A racing drone's camera is tilted by hand at the bench and must then stay put. Design the bracket that holds it: 2,000 a year.

Sizes are in mm from the craft's centre line and from the bracket's seat, nose toward -Y.
1. Seat: two M3 screws from above at (±6, -36).
2. Camera: 12 g, 22.4 wide over its side bosses, with an M2 thread in each. The pivot is at y = -38, 24 above the seat. The back of its case is flat, 11 behind the pivot.
3. Tilt: 30 to 80 degrees above level, with a stop at each end.
4. The camera's lead leaves its back 2 to 4 off the middle.
5. The nose around it is narrow, so the sides must be thin.
6. Hard turns reach 7 g; crashes are frequent.
7. Moulds have no slides.

The camera's own screws can do the locking if the sides flex a little. So I mould a U with two cheeks, 1.4 mm thick at the pivot, in PA6-GF30. Tightening the M2 screws pinches the cheeks on the camera's bosses. A 7 g turn loads them with only 0.8 N; crashes are to be tested.

Each cheek tapers from the 13 mm long foot to a 3.5 mm radius round the pivot. The foot is 1.6 mm thick, with 1 mm fillets inside where the cheeks bend.

One rib stands behind the camera. It has two slopes, and the flat back of the case lies on one at 30 degrees and on the other at 80. It is about 1.4 mm thick and in the middle, so the lead passes beside it.

The sides of cheeks and rib lean 0.6 degrees and draw upward. The 2.2 mm pivot holes cross that draw, so both are drilled in line after moulding.

The rib's back runs right down to the seat, at y = -29. If it started at y = -29 on top of the foot, where the foot's sloping end is already at -29.36, the rib would overhang that end by 0.36 mm and need a slide.

The part in FreeCAD (millimetres):

```python
"""Camera mount. Two cheeks that the camera's screws pinch."""

import math
import FreeCAD as App
import Part
from FreeCAD import Vector

ARM_Z = 5
M3_CLEAR = 3.2
PIVOT_Y, PIVOT_Z = -38, 29
TILT_RANGE = (30, 80)
CASE_W = 22
CASE_BACK = -11
CASE_BOSS = 0.2
CHEEK_X, CHEEK_T, CHEEK_R, PIVOT_HOLE = CASE_W / 2 + CASE_BOSS, 1.4, 3.5, 2.2
MOUNT_Y, MOUNT_T, MOUNT_BOLTS = (-42, -29), 1.6, ((-6, -36), (6, -36))


def turned(x, y, angle):
    c, s = math.cos(math.radians(angle)), math.sin(math.radians(angle))
    return x * c - y * s, x * s + y * c


def along_x(wire, width):
    """A profile drawn at x = 0, extruded to a width centred on it."""
    face = Part.Face(wire)
    face.translate(Vector(-width / 2, 0, 0))
    return face.extrude(Vector(width, 0, 0))


def along_y(points):
    """A closed profile of (x, z) points, extruded from y = 0 past the mount's front."""
    corners = [Vector(x, 0, z) for x, z in points]
    return Part.Face(Part.makePolygon(corners + corners[:1])).extrude(Vector(0, -60, 0))


def mount_blank():
    """The camera mount as it leaves the mould."""
    rise, (front, back) = PIVOT_Z - ARM_Z, MOUNT_Y
    lean = math.tan(math.radians(0.6))

    flank = [
        Vector(0, PIVOT_Y - CHEEK_R, rise),
        Vector(0, front, 0),
        Vector(0, back, 0),
        Vector(0, PIVOT_Y + CHEEK_R * 0.97, rise + CHEEK_R * 0.25),
    ]
    top = Part.Arc(flank[-1], Vector(0, PIVOT_Y, rise + CHEEK_R), flank[0]).toShape()
    side = along_x(Part.Wire(Part.makePolygon(flank).Edges + [top]), 2 * (CHEEK_X + 3))

    outer = [(CHEEK_X + CHEEK_T + lean * (rise - z), z) for z in (0, rise + 5)]
    inner = [(CHEEK_X - lean * (rise - z), z) for z in (rise + 5, MOUNT_T)]
    section = along_y(outer + inner + [(-x, z) for x, z in (outer + inner)[::-1]])
    corners = [
        e for e in section.Edges
        if abs(e.CenterOfMass.z - MOUNT_T) < 0.01 and abs(e.CenterOfMass.x) > 1
    ]
    section = section.makeFillet(1, corners)
    mount = side.common(section)

    for x, y in MOUNT_BOLTS:
        mount = mount.cut(Part.makeCylinder(M3_CLEAR / 2, MOUNT_T, Vector(x, y, 0)))

    # A rib behind the camera: the back of the case lies on its two slopes at the ends of the tilt.
    # It starts at the seat, so that its back doesn't overhang the foot's sloping end.
    low, high = TILT_RANGE

    def behind(tilt, up):
        y, z = turned(-CASE_BACK, up, -tilt)
        return PIVOT_Y + y, rise + z

    apex = CASE_BACK * math.tan(math.radians(high - low) / 2)
    toe, heel = behind(low, -10), behind(high, -apex + 1.7)
    rib = [Vector(0, y, z) for y, z in ((toe[0] - 0.2, 0), (back, 0), heel, behind(low, apex), toe)]
    flat = along_x(Part.makePolygon(rib + rib[:1]), CASE_W)
    right = [(CHEEK_T / 2 + lean * (heel[1] - z), z) for z in (0, rise)]
    taper = along_y(right + [(-x, z) for x, z in right[::-1]])
    return mount.fuse(flat.common(taper)).removeSplitter()


pivot = Part.makeCylinder(
    PIVOT_HOLE / 2,
    3 * CHEEK_X,
    Vector(-1.5 * CHEEK_X, PIVOT_Y, PIVOT_Z - ARM_Z),
    Vector(1, 0, 0),
)

result = mount_blank().cut(pivot)
Part.show(result)
```
